- Where it goes: on the pivot pins of a lifting deck's scissor arms, between a hub's bush and the lug, hub or cover beside it.
- Why it is needed: the hubs and lugs are welded, so the gap left on each side is 3.5 mm by design (4 mm between two hubs), but anything from 1.5 to 6.5 mm in practice. The arms must end up with about 0.5 mm of side play on each side.
- Pin: 39.9 mm diameter.
- Bronze bush: its flange, 58 mm across, rubs on the part as the arm swings up to 44 degrees.
- Side load: small, from an uneven load on the deck.
- Greased, in a dusty hall; fitted once, by hand.
- 480 a year, in mixed thicknesses.

A fitter measures the gap and picks a ring to suit, so the part is a plain washer that comes in several thicknesses. The 3 mm one is the nominal size; the same outline is cut from sheet of 1 to 6 mm.

That variety decides the process. Laser cutting changes thickness by changing the sheet, while a stamping die would not pay for 480 rings spread over several gauges.

The outside is 58 mm, equal to the bush's flange, so the bronze bears over its whole face and no step wears into it. The bore is 40.5 mm: it slips over the pin with 0.6 mm to spare and still stays centred.

S235 is hard enough as a counterface for slow, greased bronze. The rings are tumbled after cutting, because a burr would score the flange, and zinc plated so that they keep in the store and under the skirt of a dusty cart.

The part in OpenSCAD (millimetres):

```openscad
// Shim.

$fn = 96;

PIN_D = 40;
BUSH_FLANGE_D = 58;
SHIM_T = 3;  // shims are cut 1 to 6 thick, and picked on assembly to take up the welded widths
eps = 0.01;

difference() {
    cylinder(d = BUSH_FLANGE_D, h = SHIM_T);
    translate([0, 0, -eps])
        cylinder(d = PIN_D + 0.5, h = SHIM_T + 2 * eps);
}
```
